This part joins a drive wheel's tyre to the gearbox shaft of an indoor transport vehicle.

- Datum: the shaft's shoulder, with distances outward.
- Shaft: 25 mm, ending at 27.5 mm, with a parallel key 8 x 7 x 25 and an M8 thread in its end. A 40 mm cap, 5.5 mm thick, is screwed there and must clamp the part against the shoulder.
- Tyre: a polyurethane band, 150 mm bore and 50 mm wide, from 0 to 50 mm. It is bonded on.
- Screw heads stand 2.9 mm inboard of the shoulder, so nothing may project that way.
- Torque reaches 120 N m in both directions; the wheel load reaches 2.1 kN.
- Floors are sometimes damp from cleaning.
- Need: 200 a year.

The key decides the material. At 120 N m it pushes with 120/0.0125 = 9.6 kN on a flank about 17 mm long and 3 mm high, or 188 MPa. That is close to mild steel's yield, so I use C45, zinc-plated against damp.

At 200 a year it is turned from bar in two set-ups, and the keyway is broached through. The rim is 150 mm across and 50 mm wide, to back the whole tyre.

The web is 28 mm thick, 0.5 mm more than the shaft's length, so the end cap clamps the hub and not the shaft. It lies flush with the inboard face. Outboard of it the hub is hollowed 22 mm deep, which saves 2.2 kg and sinks the cap inside the wheel. The rim left there is 8 mm thick at its edge and 12 mm at the web.

The model, in CadQuery:

```python
"""Wheel hub."""

import cadquery as cq

WHEEL_W = 50
RIM_D = 150
WHEEL_WEB = 28
SHAFT_D = 25
BORE_CHAMFER, RIM_CHAMFER = 0.5, 1

HUB_PROFILE = [
    (SHAFT_D / 2, BORE_CHAMFER),
    (SHAFT_D / 2 + BORE_CHAMFER, 0),
    (RIM_D / 2 - RIM_CHAMFER, 0),
    (RIM_D / 2, RIM_CHAMFER),
    (RIM_D / 2, WHEEL_W - RIM_CHAMFER),
    (RIM_D / 2 - RIM_CHAMFER, WHEEL_W),
    (RIM_D / 2 - 8, WHEEL_W),
    (RIM_D / 2 - 12, WHEEL_WEB),
    (SHAFT_D / 2 + BORE_CHAMFER, WHEEL_WEB),
    (SHAFT_D / 2, WHEEL_WEB - BORE_CHAMFER),
]
KEY_WIDTH, KEYWAY = 8, 15.8  # DIN 6885

hub = cq.Workplane("XZ").polyline(HUB_PROFILE).close().revolve(360, (0, 0), (0, 1))
keyway = cq.Workplane("XY").box(KEYWAY, KEY_WIDTH, WHEEL_WEB, centered=(False, True, False))

result = hub.cut(keyway)
```
